Where a servo's lead leaves its case, the wires need sealing against dust and protection from pulling and sharp bending. Take the case's outer end face as x = 0, outward positive, and the lead's axis as centre.

- Lead: three wires side by side, each 1.3 mm in diameter.
- Case wall: 1.3 mm thick, with an opening 5.6 mm wide and 2.9 mm high. Two case parts close on it from above and below.
- Inside, a circuit board's top lies 2.05 mm below the axis.
- Outside, the frame leaves 9 mm of width and 1.75 mm of depth for anything that cannot bend.
- The wires are threaded through before soldering.
- Grease may reach it from inside.
- 100,000 a year.

NBR rubber withstands grease and lets the closing case do the clamping. The neck is 5.6 × 3.2 mm in an opening 2.9 mm high, so it is squeezed by 0.3 mm onto the wires. No separate clamp is needed.

A flange on each side of the wall takes pull and push. The neck between them is 1.4 mm long for the 1.3 mm wall. The outer flange is 8 × 6.4 × 1 mm and covers the opening's edges while staying within the frame's relief. The inner one is only 3.7 mm high, so it reaches 1.85 mm below the axis and clears the board's level.

Outside, a nose 4.4 mm long tapers from 6 × 4 to 5 × 2.8 mm, so the lead bends gradually. One flat slot, 3.9 × 1.3 mm, takes all three wires. A side core forms it in the mould.

The model, in FreeCAD:

```python
"""Grommet. Along X from the case's end face, about the lead."""

import math

import FreeCAD as App
import Part
from FreeCAD import Vector

RIM = 0.55
SPIGOT_PLAY = 0.1
SPIGOT_T = 0.65
JOINT_WALL = RIM + SPIGOT_PLAY + SPIGOT_T
WIRE_D = 1.3
NOTCH_W, NOTCH_H, SQUEEZE = 5.6, 2.9, 0.3  # closing the case squeezes the grommet's neck onto the lead
GROMMET_W, GROMMET_H, GROMMET_T, KEEPER_H = 8, 6.4, 1, 3.7  # outer and inner flange
NOSE_L, NOSE_ROOT, NOSE_TIP = 4.4, (6, 4), (5, 2.8)


def grommet_bore(x0, x1):
    r = WIRE_D / 2
    y = 3 * WIRE_D / 2 - r
    slot = Part.Wire([
        Part.LineSegment(Vector(x0, -y, -r), Vector(x0, y, -r)).toShape(),
        Part.Arc(Vector(x0, y, -r), Vector(x0, y + r, 0), Vector(x0, y, r)).toShape(),
        Part.LineSegment(Vector(x0, y, r), Vector(x0, -y, r)).toShape(),
        Part.Arc(Vector(x0, -y, r), Vector(x0, -y - r, 0), Vector(x0, -y, -r)).toShape(),
    ])
    return Part.Face(slot).extrude(Vector(x1 - x0, 0, 0))


neck = JOINT_WALL + 0.1


def outline(x, width, height, radius):
    y, z = width / 2, height / 2
    yc, zc = y - radius, z - radius
    d = radius * math.sqrt(0.5)
    ym, zm = yc + d, zc + d
    return Part.Wire([
        Part.LineSegment(Vector(x, -yc, -z), Vector(x, yc, -z)).toShape(),
        Part.Arc(Vector(x, yc, -z), Vector(x, ym, -zm), Vector(x, y, -zc)).toShape(),
        Part.LineSegment(Vector(x, y, -zc), Vector(x, y, zc)).toShape(),
        Part.Arc(Vector(x, y, zc), Vector(x, ym, zm), Vector(x, yc, z)).toShape(),
        Part.LineSegment(Vector(x, yc, z), Vector(x, -yc, z)).toShape(),
        Part.Arc(Vector(x, -yc, z), Vector(x, -ym, zm), Vector(x, -y, zc)).toShape(),
        Part.LineSegment(Vector(x, -y, zc), Vector(x, -y, -zc)).toShape(),
        Part.Arc(Vector(x, -y, -zc), Vector(x, -ym, -zm), Vector(x, -yc, -z)).toShape(),
    ])


def face(x, width, height, radius):
    return Part.Face(outline(x, width, height, radius))


grommet = face(0, GROMMET_W, GROMMET_H, 0.8).extrude(Vector(GROMMET_T, 0, 0))
grommet = grommet.fuse(face(-neck, NOTCH_W, NOTCH_H + SQUEEZE, 0.2).extrude(Vector(neck, 0, 0)))
grommet = grommet.fuse(face(-neck - GROMMET_T, GROMMET_W, KEEPER_H, 0.5).extrude(Vector(GROMMET_T, 0, 0)))
nose = Part.makeLoft([outline(GROMMET_T, *NOSE_ROOT, 1.3), outline(GROMMET_T + NOSE_L, *NOSE_TIP, 1.3)], True)
grommet = grommet.fuse(nose)
grommet = grommet.cut(grommet_bore(-neck - GROMMET_T, GROMMET_T + NOSE_L))

result = grommet
Part.show(result)
```
